Rear body of a round stage light, 30,000 a year, insulating mains parts from the yoke. Datum: panel centre, x right, y up, depth inward (mm).
- XLR sockets, 24 holes: (-11.5, 17), (17, 17); screws at (-9.5, 12), (9.5, -12) from each. Their shared board: depth 22.
- Inlet 27 × 31: (63.5, 21), screws 36 apart. Snap-in outlet 24 × 22: (66, -23), wall 0.8 to 1.8.
- M16 connector: (43.5, 72.5).
- Display 30 × 14: (0, 70). Four buttons, centred on x 0: y 56, pitch 8. Control: (-36, 68.5). Microphone: (-36, 56).
- Boards at depth 10: screws at x ±21, y 39 and 79; 30 W supply, screws 69.8 × 44.4 about (7, -48.5), needing air. A 0.5 mm polycarbonate sheet, 86 × 60 about the same point, shields the supply's live solder side from the air holes: depth 6.5, with the supply's bosses through it.
- LED board, radius 101: depth 41.5.
- Front ring, radius 106.5: depth 59; screws every 60° from 30°, radius 95, to depth 10.
- Tilt pivots: depth 36, y 0, 22 mm washers at x ±106.5, M6 studs with loose square nuts.
- Plugs push with 100 N.

Insulation, many openings and 30,000 a year point to one injection moulding in flame-retardant PC-ABS, with an even 2.5 mm wall.

Large holes weaken the panel where plugs push, so ribs 17.5 mm tall run between the sockets. They are 1.5 thick at the root, to limit sink marks. Low ribs run under the boards, and two of them carry the supply's insulating sheet, 4 mm clear of the air holes. The light must not be used without that sheet. Screw bosses end at depth 10; those for boards and ring are cored down to the wall.

The pivots lie across the mould's draw, so slides form their seats, spigots and holes. Inside, a drafted pocket stops each square nut from turning or being pushed in, and keeps wires off it. The stud draws the nut against 4 mm of plastic.

The wall has ten lobes that fade into a round rim, where a 2.8 mm lip centres the front ring. The panel thins to 1.6 at the outlet, for its barbs. Air enters 168 holes behind the supply and leaves by three curved vents, each with a baffle behind it.

The part in CadQuery (millimetres):

```python
"""Housing. z = 0 is the panel's outer face, and depth runs toward -z."""

import cadquery as cq
from math import cos, degrees, radians, sin, tan

REAR_R, FRONT_R, EDGE_R = 105, 106.5, 2
LOBES, LOBE_ARC, RAMP_ARC, SCALLOP = 10, 12, 5.5, 2.5
TUB_DEPTH = 59
WALL = 2.5
DRAFT, BOSS_DRAFT, CORNER_R = 1, 0.5, 0.8
LIP_R = 105.1
LIP_T = 1
LIP_H = 2.8
BOSS_D = 5.8
PILOT = 2.3
RIB, RIB_DEPTH, LOW_RIB_DEPTH = 1.5, 20, 6.5  # thickness at the root, and depths below the panel's face
PIVOT_DEPTH, SEAT_X, SEAT_D = 36, 106.5, 22
SPIGOT_D = 9
SPIGOT_H = 0.8
PAD_X, POCKET_X, POCKET_WALL, POCKET_PLAY = 102.5, 92, 1, 0.4  # the pivot nut's seat, and the far end of its pocket
DISPLAY_AT, DISPLAY_SIZE, DISPLAY_PLAY = (0, 70), (30, 14), 0.5
BUTTON_Y, BUTTON_PITCH, BUTTON_HOLE = 56, 8, 4.5
BUTTONS = [((k - 1.5) * BUTTON_PITCH, BUTTON_Y) for k in range(4)]
POT_AT, POT_HOLE = (-36, 68.5), 8.5
MIC_AT = (POT_AT[0], BUTTON_Y)
ROUND_AT = (43.5, 72.5)
ROUND_PAD = 20
ROUND_THREAD = 16
XLR_Y, XLR_HOLE, XLR_SCREW_HOLE = 17, 24, 3
XLRS = [(-11.5, XLR_Y), (17, XLR_Y)]
XLR_SCREWS = [(-9.5, 12), (9.5, -12)]  # D-size pattern, 19 x 24
INLET_AT = (63.5, 21)
INLET_BODY = (27, 31)
INLET_SCREWS = [(-18, 0), (18, 0)]
OUTLET_AT, OUTLET_PAD, OUTLET_BODY = (66, -23), (41, 36), (24, 22)
SNAP_WALL = 1.6
SNAP_LEDGE = 2.5
PAD_H, CUTOUT_PLAY = 0.5, 0.4
GRID_AT, GRID_PITCH, GRID_COUNT, GRID_HOLE = (7, -48.5), (3.9, 4), (14, 12), 2.4
VENT_RADII, VENT_W, VENT_ARC, BAFFLE_W = (48.5, 60.5, 72.5), 6, 31, 4
BOSS_DEPTH = 10
CONTROL_HOLES = [(x, y) for x in (-21, 21) for y in (39, 79)]
DMX_AT = ((XLRS[0][0] + XLRS[1][0]) / 2, XLR_Y)
SUPPLY_HOLES = [(x, y) for x in (-34.9, 34.9) for y in (-22.2, 22.2)]
LED_DEPTH = 41.5
RING_SCREW_R = 95
RING_SCREWS = 6
STUD_HOLE = 6.6
NUT_AF, NUT_T = 10, 5  # DIN 557 M6
SIDES = (-1, 1)


def polar(r, angle):
    return r * cos(radians(angle)), r * sin(radians(angle))


def about(centre, spots):
    return [(centre[0] + x, centre[1] + y) for x, y in spots]


def below(depth):
    return cq.Workplane("XY", origin=(0, 0, -depth))


RING_HOLES = [polar(RING_SCREW_R, 90 + k * 360 / RING_SCREWS) for k in range(RING_SCREWS)]
RIB_LEFT, RIB_MIDDLE, RIB_RIGHT, RIB_SUPPLY = GRID_AT[0] + SUPPLY_HOLES[0][0], DMX_AT[0], 34, GRID_AT[0] + SUPPLY_HOLES[-1][0]
RIB_BOTTOM, RIB_TOP, RIB_STEP = -(NUT_AF + POCKET_PLAY + POCKET_WALL) / 2, CONTROL_HOLES[0][1], 28.5
RIBS = {RIB_DEPTH: [((RIB - POCKET_X, 0), (POCKET_X - RIB, 0)), ((-FRONT_R, RIB_BOTTOM), (FRONT_R, RIB_BOTTOM)), ((RIB_RIGHT, RIB_TOP), (FRONT_R, RIB_TOP)),
                    *(((x, RIB_BOTTOM), (x, y)) for x, y in ((RIB_LEFT, RIB_STEP), (RIB_MIDDLE, RIB_STEP), (RIB_RIGHT, RIB_TOP)))],
        LOW_RIB_DEPTH: [((-FRONT_R, RIB_TOP), (RIB_RIGHT, RIB_TOP)), ((RIB_LEFT, -FRONT_R), (RIB_LEFT, RIB_TOP)),
                        ((RIB_MIDDLE, RIB_STEP), (RIB_MIDDLE, RIB_TOP)), ((RIB_SUPPLY, -FRONT_R), (RIB_SUPPLY, RIB_BOTTOM))],
        PIVOT_DEPTH - (NUT_AF + POCKET_PLAY) / 2: [((side * (PAD_X - NUT_T / 2), 0), (side * FRONT_R, 0)) for side in SIDES]}  # the pivot nuts stand on these


def scalloped(r, scallop, depth):
    """The wall's outline: lobes on radius r, and valleys between them."""
    pitch = 360 / LOBES
    low = r - scallop
    outline = below(depth).moveTo(*polar(r, -LOBE_ARC / 2))
    for k in range(LOBES):
        lobe_end = k * pitch + LOBE_ARC / 2
        next_lobe = (k + 1) * pitch - LOBE_ARC / 2
        valley, valley_end = lobe_end + RAMP_ARC, next_lobe - RAMP_ARC
        outline = (
            outline.threePointArc(polar(r, k * pitch), polar(r, lobe_end))
            .spline([polar(low, valley)], tangents=[polar(1, lobe_end + 90), polar(1, valley + 90)], includeCurrent=True)
            .threePointArc(polar(low, (k + 0.5) * pitch), polar(low, valley_end))
            .spline([polar(r, next_lobe)], tangents=[polar(1, valley_end + 90), polar(1, next_lobe + 90)], includeCurrent=True)
        )
    return outline.close().val()


def tub(inset=0, floor=0):
    """The housing's outer body, or the room inset from it. The valleys run out toward the round front."""
    part = floor / TUB_DEPTH
    rear = scalloped(REAR_R + (FRONT_R - REAR_R) * part - inset, SCALLOP * (1 - part), floor)
    front = scalloped(FRONT_R - inset, 0, TUB_DEPTH)
    return cq.Workplane(obj=cq.Solid.makeLoft([rear, front], True))


def flared(outlines, high, draft):
    """Solids that run from flat outlines to the given height, and widen by the draft on the way."""
    grow = abs(high) * tan(radians(draft))
    end = cq.Location((0, 0, high))
    return cq.Workplane().newObject([
        cq.Solid.makeLoft([wire, wire.offset2D(grow, "intersection")[0].moved(end)], True)
        for wire in outlines.vals()
    ])


def cones(places, r1, r2, high):
    """Cones that rise from the given places."""
    cone = cq.Solid.makeCone(r1, r2, high)
    return places.eachpoint(lambda at: cone.moved(at), True)


def drafted(places, d, high):
    """Posts that thicken as they rise from the given places."""
    return cones(places, d / 2, d / 2 + high * tan(radians(BOSS_DRAFT)), high)


def pilot(places, deep):
    """Screws' holes that narrow as they rise from the given places."""
    return cones(places, PILOT / 2, PILOT / 2 - deep * tan(radians(BOSS_DRAFT)), deep)


def rounded(depth, at, size, r):
    """A rectangle's outline with round corners."""
    return below(depth).moveTo(*at).rect(size[0] - 2 * r, size[1] - 2 * r).offset2D(r)


def ribs():
    web = cq.Workplane()
    for depth, lines in RIBS.items():
        for (x0, y0), (x1, y1) in lines:
            root = below(WALL).moveTo((x0 + x1) / 2, (y0 + y1) / 2).rect(abs(x1 - x0) + RIB, abs(y1 - y0) + RIB)
            web = web.union(flared(root, WALL - depth, -BOSS_DRAFT))
    return web


def nut_pockets():
    """Each keeps a pivot nut from turning, and every wire off nut and stud, and so insulates the yokes. The LED board's rim shuts its mouth."""
    mouth, slot = LED_DEPTH - 0.3, NUT_T + POCKET_PLAY
    seat = PAD_X + (mouth - PIVOT_DEPTH) * tan(radians(BOSS_DRAFT))
    high = mouth - WALL
    block = (
        below(mouth)
        .moveTo((FRONT_R + POCKET_X - POCKET_WALL) / 2, 0)
        .rect(FRONT_R - POCKET_X + POCKET_WALL, NUT_AF + POCKET_PLAY + 2 * POCKET_WALL)
    )
    room = below(mouth).moveTo((seat + POCKET_X) / 2, 0).rect(seat - POCKET_X, NUT_AF + POCKET_PLAY)
    stops = (
        below(mouth)
        .pushPoints([(seat - slot - POCKET_WALL / 2, side * (NUT_AF - 1) / 2) for side in SIDES])
        .rect(POCKET_WALL, 2)
    )
    pocket = (
        flared(block, high, BOSS_DRAFT)
        .cut(flared(room, high, -BOSS_DRAFT))
        .union(flared(stops, high, BOSS_DRAFT))
    )
    return pocket.union(pocket.rotate((0, 0, 0), (0, 0, 1), 180))


def snap_recess():
    size = [size + 2 * SNAP_LEDGE for size in OUTLET_BODY]
    return flared(rounded(SNAP_WALL - PAD_H, OUTLET_AT, size, 1), -WALL, 10)


def vent_arc(r, width, longer=0):
    """A curved strip about the panel's centre."""
    half = (VENT_ARC + degrees(longer / r)) / 2
    inner, outer = r - width / 2, r + width / 2
    return (
        below(WALL)
        .moveTo(*polar(inner, 180 - half))
        .threePointArc(polar(inner, 180), polar(inner, 180 + half))
        .lineTo(*polar(outer, 180 + half))
        .threePointArc(polar(outer, 180), polar(outer, 180 - half))
        .close()
    )


housing = tub().faces(">Z").edges().fillet(EDGE_R)
housing = housing.cut(tub(WALL, WALL))
housing = housing.faces("|Z").faces(">Z[-2]").edges().fillet(CORNER_R)

housing = housing.union(ribs().union(nut_pockets()).intersect(tub(WALL / 2)))
housing = housing.union(below(TUB_DEPTH).circle(LIP_R).circle(LIP_R - LIP_T).extrude(-LIP_H))

# Pivots: a flat seat and a spigot for the washer, and the stud's hole
for side in SIDES:
    pivot = cq.Plane(origin=(side * SEAT_X, 0, -PIVOT_DEPTH), xDir=(0, 1, 0), normal=(side, 0, 0))
    seat = cq.Solid.makeCone(
        SEAT_D / 2 + 1, SEAT_D / 2, WALL,
        cq.Vector(side * (SEAT_X - WALL), 0, -PIVOT_DEPTH), cq.Vector(side, 0, 0),
    )
    housing = (
        housing.union(cq.Workplane(obj=seat))
        .union(cq.Workplane(pivot).circle(SPIGOT_D / 2).extrude(SPIGOT_H))
        .cut(cq.Workplane(pivot).circle(STUD_HOLE / 2).extrude(2 * WALL, both=True))
    )

# Short screw bosses, cored down to the wall
inner = CONTROL_HOLES + about(GRID_AT, SUPPLY_HOLES) + RING_HOLES
bosses = below(BOSS_DEPTH).pushPoints(inner + about(INLET_AT, INLET_SCREWS))
housing = housing.union(drafted(bosses, BOSS_D, BOSS_DEPTH - WALL))
housing = housing.cut(pilot(below(BOSS_DEPTH).pushPoints(inner), BOSS_DEPTH - WALL))

# Low pads round the outlet and the battery connector
housing = housing.union(flared(rounded(0, OUTLET_AT, OUTLET_PAD, 5), PAD_H, -30))
housing = housing.union(flared(rounded(0, ROUND_AT, (ROUND_PAD, ROUND_PAD), 3.5), PAD_H, -30))
housing = housing.cut(snap_recess())

# Openings
high = WALL + PAD_H
for spots, d in (
    (BUTTONS, BUTTON_HOLE),
    ([POT_AT], POT_HOLE),
    ([MIC_AT], 2.2),
    ([ROUND_AT], ROUND_THREAD + CUTOUT_PLAY),
    (XLRS, XLR_HOLE),
    ([spot for at in XLRS for spot in about(at, XLR_SCREWS)], XLR_SCREW_HOLE),
):
    housing = housing.cut(cones(below(WALL).pushPoints(spots), d / 2, d / 2 + high * tan(radians(DRAFT)), high))
for outline in (
    rounded(WALL, DISPLAY_AT, [size + 2 * DISPLAY_PLAY for size in DISPLAY_SIZE], 0.5),
    below(WALL).center(*MIC_AT).polarArray(3.6, 45, 360, 4).slot2D(2.8, 1.8),
    rounded(WALL, INLET_AT, [size + CUTOUT_PLAY for size in INLET_BODY], 0.5),
    rounded(WALL, OUTLET_AT, [size + CUTOUT_PLAY for size in OUTLET_BODY], 0.5),
    *(vent_arc(r, VENT_W) for r in VENT_RADII),
):
    housing = housing.cut(flared(outline, high, DRAFT))
inlet_screws = below(BOSS_DEPTH - 2).pushPoints(about(INLET_AT, INLET_SCREWS))
housing = housing.cut(cones(inlet_screws, PILOT / 2 - 0.1, PILOT / 2, BOSS_DEPTH - 2))
grid = below(WALL).center(*GRID_AT).rarray(*GRID_PITCH, *GRID_COUNT)
housing = housing.cut(cones(grid, GRID_HOLE / 2 - 0.3, GRID_HOLE / 2, WALL))

# A baffle bridges each curved vent, with a slit at both sides
for r in VENT_RADII:
    housing = housing.union(vent_arc(r, BAFFLE_W, 2 * WALL).extrude(-1.5))

result = housing
```
